Moving contact for a three-pole switch. Two blades a pole share 600 A and straddle a fixed terminal and a jaw, both 6 mm thick. At 500 switches a year that is 3,000.

Datum: the pivot, with x toward the jaw and z up, in the ON position. OFF is 34° higher.

The pivot is an 8 mm sleeve through the terminal's round end, 48 mm across. A second 8 mm sleeve at (54, -6) carries disc springs that squeeze the pair with 140 N. The jaw begins at x = 103; its top edge climbs from z = 0 there to z = 16 at x = 143. That edge is bevelled to 2 mm and spreads the blades as they close; at OFF a 5.5 mm spacer on the second sleeve keeps them apart.

A crossbar 25 mm square drives all the blades. Its centre is 64 mm from the pivot at 28° above x, with its sides square to that line. It delivers 18 Nm, or 3 Nm a blade.

At x = 100 each blade passes a slit 7.5 mm wide, from z = -32 to 86. Other fixed parts in the blade's path begin 146 mm from the pivot. Contacts are greased.

A flat blade is enough, because the springs supply the contact force and the crossbar keeps the poles together. I cut it by laser from 4 mm ETP copper, which leaves 3.5 mm of play in the slit, and silver plate it for low contact resistance.

It reaches x = 140, so it laps the jaw by 37 mm and stays clear of the fixed parts. With the jaw contact centred near x = 121, the spring gives 140 x 54 / 121 = 62 N there.

The crossbar sits in a 25.3 mm square window, which turns the blade without a key or screw. A 40 mm square of copper around it leaves about 7 mm on each side.

Near the jaw the blade is 31 mm high: 600 / (2 x 4 x 31) = 2.4 A/mm². Between the window and the lower edge, less the spring hole, about 28 mm is left. That makes 2.7 A/mm² for a few millimetres, to be watched in the temperature test. Both holes are 8.2 mm, an easy fit on the sleeves.

CAD program (FreeCAD, mm):

```python
"""Blade, drawn flat in the ON position: y here is the brief's z, and z is the thickness."""

import FreeCAD as App
import Part
from FreeCAD import Vector

PLAY = 0.3
BAR = 25
BAR_CORNER = 1.5
BAR_R = 64
BAR_ANGLE = 28
BLADE_T = 4
BLADE_L = 140
PRESS_AT = (54, -6)
SLEEVE_HOLE = 8.2


def outline(*corners):
    """A closed outline; a third number rounds that corner."""
    points = [Vector(*corner[:2], 0) for corner in corners]
    shape = Part.Face(Part.makePolygon(points + points[:1])).extrude(Vector(0, 0, BLADE_T))
    for x, y, *radius in corners:
        if radius:
            middle = Vector(x, y, BLADE_T / 2)
            edges = [e for e in shape.Edges if e.CenterOfMass.distanceToPoint(middle) < 1e-4]
            shape = shape.makeFillet(radius[0], edges)
    return shape


def bar_square(size, radius):
    h = size / 2
    shape = outline((-h, -h, radius), (h, -h, radius), (h, h, radius), (-h, h, radius))
    turn = App.Placement(Vector(0, 0, 0), App.Rotation(Vector(0, 0, 1), BAR_ANGLE))
    move = App.Placement(Vector(BAR_R, 0, 0), App.Rotation())
    return shape.transformed((turn * move).toMatrix())


def holes(d, points):
    return [Part.makeCylinder(d / 2, BLADE_T, Vector(x, y, 0)) for x, y in points]


blade = outline((-21, -22, 20), (BLADE_L, -22, 3), (BLADE_L, 2, 5), (100, 9, 20), (75, 20), (-21, 20, 20))
blade = blade.fuse(bar_square(BAR + 15, 9)).removeSplitter()
blade = blade.cut(bar_square(BAR + PLAY, BAR_CORNER))
blade = blade.cut(holes(SLEEVE_HOLE, [(0, 0), PRESS_AT]))

result = blade
Part.show(result)
```
